On the rear deck of a welding cart, loops of coolant hose and small hand tools need a place they cannot slide out of when the cart is pushed about.

- Two M5 screws fix it to the flat deck, on its fore-and-aft centre line, 240 mm apart.
- Free deck from the midpoint between those screws: 208 mm left, 184 right, 196 forward, 191 back.
- Contents up to 5 kg, with bumps of 2 g.
- Hands reach in often, so no sharp edge may be exposed.
- It need not hold liquid.
- Workshop dust and some welding spatter.
- 200 a year.

A shallow pan, 340 x 380 mm with a 36 mm rim, uses most of the free deck and still drops in without touching its neighbours. It is cut by laser from 1.5 mm DC01 and bent up on four sides.

The hardest case is 5 kg sliding against one short side at 2 g, which is 98 N. Even if all of it acts at the rim's top, the bend sees about 28 N/mm², so thicker sheet would only add weight. As the tray need not hold liquid, the corners stay open and need no welding.

The two holes are 6 mm for M5, which lets the tray settle on holes cut in another sheet. The rim's cut edges are broken before coating, because hands pass over them.

The model, in CadQuery:

```python
"""Hose tray."""

from math import radians, sin

import cadquery as cq

DOOR_T = 1.5
TRAY_W = 340
TRAY_L = 380
TRAY_H = 36
TRAY_SCREWS = 240
CLEAR = {2: 2.4, 2.5: 2.9, 3: 3.4, 4: 4.5, 5: 5.5, 6: 6.6, 8: 9, 10: 11}


def flange(out, length, t, height):
    """A flange bent up square, at a radius of t, with its outer face at x = out."""
    bend = out - 2 * t
    s = sin(radians(45))
    return (
        cq.Workplane("XZ")
        .moveTo(bend, 0)
        .threePointArc((bend + 2 * t * s, 2 * t * (1 - s)), (out, 2 * t))
        .lineTo(out, height)
        .lineTo(out - t, height)
        .lineTo(out - t, 2 * t)
        .threePointArc((bend + t * s, 2 * t - t * s), (bend, t))
        .close()
        .extrude(length / 2, both=True)
    )


def tray(w, h, t, depth):
    """A sheet with a flange on every edge."""
    base_w, base_h = w - 4 * t, h - 4 * t
    sheet = cq.Workplane("XY").rect(base_w, base_h).extrude(t)
    for angle in (0, 90, 180, 270):
        out, length = (w / 2, base_h) if angle % 180 == 0 else (h / 2, base_w)
        sheet = sheet.union(flange(out, length, t, depth).rotate((0, 0, 0), (0, 0, 1), angle))
    return sheet


pan = (
    tray(TRAY_W, TRAY_L, DOOR_T, TRAY_H)
    .faces("<Z")
    .workplane(origin=(0, 0, 0))
    .pushPoints([(0, -TRAY_SCREWS / 2), (0, TRAY_SCREWS / 2)])
    .hole(CLEAR[5] + 0.5)
)

result = pan
```
